- Front of a small outdoor camera under a drone: it holds the window and shades it.
- Datum: the housing's front face, on the optical axis, z forward.
- Housing: 58 mm square outside, corners cut by 5 mm; four M2.5 threads, 6 mm deep, at (±24.7, ±24.7), for M2.5 x 10 screws.
- Window: glass disc, 42 mm across and 1.5 mm thick, bonded in from the front and sealed against rain.
- Lens barrel: 34 mm across, ending 1 mm behind the housing's face. It must not touch the glass, and its view must stay clear.
- The camera tilts on fine motors, so weight at the front counts.
- Knocks in transport, and frequent wiping. 200 a year.

Glass that gets knocked and wiped should sit back from the front, so the plate has to be deeper than the glass. I make it 6 mm thick, which also leaves an M2.5 x 10 with 4 mm in the housing. It takes the housing's outline, so no edge stands out.

The glass lies in a 42.2 mm seat, on a ledge round a 36 mm opening. The ledge is 3.1 mm wide, enough for a continuous ring of adhesive. Its floor is at z = 1.5, so the glass stays 2.5 mm clear of the lens barrel, and its front is 3 mm behind the bezel's face.

In front of the glass the hood opens in three steps, from 44.8 to 50 mm. It widens forward so that it doesn't close in on the view, and the cut saves weight at the front. Seats and steps are milled from 6061 in one clamping, then the part is tumbled and anodised black.

The part in build123d (millimetres):

```python
"""Camera bezel."""

from build123d import *

CLEAR = {2: 2.4, 2.5: 2.9, 3: 3.4, 4: 4.5}  # clearance holes
CAMERA_W = 58
CAMERA_CHAMFER = 5
CAMERA_SCREW = 24.7
CAMERA_RADIUS = 2
BEZEL_T, HOOD_D, GLASS_D, GLASS_T, WINDOW_D = 6, 50, 42, 1.5, 36


def outline(points, radius=0):
    """A polygon with rounded corners; a point's third number is its own radius."""
    with BuildSketch(mode=Mode.PRIVATE) as plan:
        with BuildLine():
            Polyline([p[:2] for p in points], close=True)
        make_face()
        for p in points:
            if corner := p[2] if len(p) > 2 else radius:
                fillet(plan.vertices().sort_by_distance((*p[:2], 0))[0], corner)
    return plan.sketch


def quadrants(points):
    """An outline that is symmetric both ways, from its points in the first quadrant."""
    half = [*points, *((-x, y) for x, y in points[::-1])]
    return half + [(-x, -y) for x, y in half]


def rod(d, start, end):
    return Solid.make_cylinder(d / 2, abs(end - start), Plane.XY.offset(min(start, end)))


def octagon(width, corner):
    return quadrants([(width / 2, width / 2 - corner), (width / 2 - corner, width / 2)])


CAMERA_OUTSIDE = octagon(CAMERA_W, CAMERA_CHAMFER)
CAMERA_SCREWS = [(a * CAMERA_SCREW, b * CAMERA_SCREW) for a in (-1, 1) for b in (-1, 1)]
GLASS_SEAT = BEZEL_T - 3 - GLASS_T
BEZEL_STEPS = [*((HOOD_D - 2.6 * k, BEZEL_T - 1 - k) for k in range(3)), (GLASS_D + 0.2, GLASS_SEAT), (WINDOW_D, 0)]

plan = outline(CAMERA_OUTSIDE, CAMERA_RADIUS)
with BuildPart() as bezel:
    extrude(plan, BEZEL_T)
    for d, floor in BEZEL_STEPS:
        add(rod(d, floor, BEZEL_T), mode=Mode.SUBTRACT)
    with Locations([(x, y, BEZEL_T) for x, y in CAMERA_SCREWS]):
        Hole(CLEAR[2.5] / 2)

result = bezel.part
```
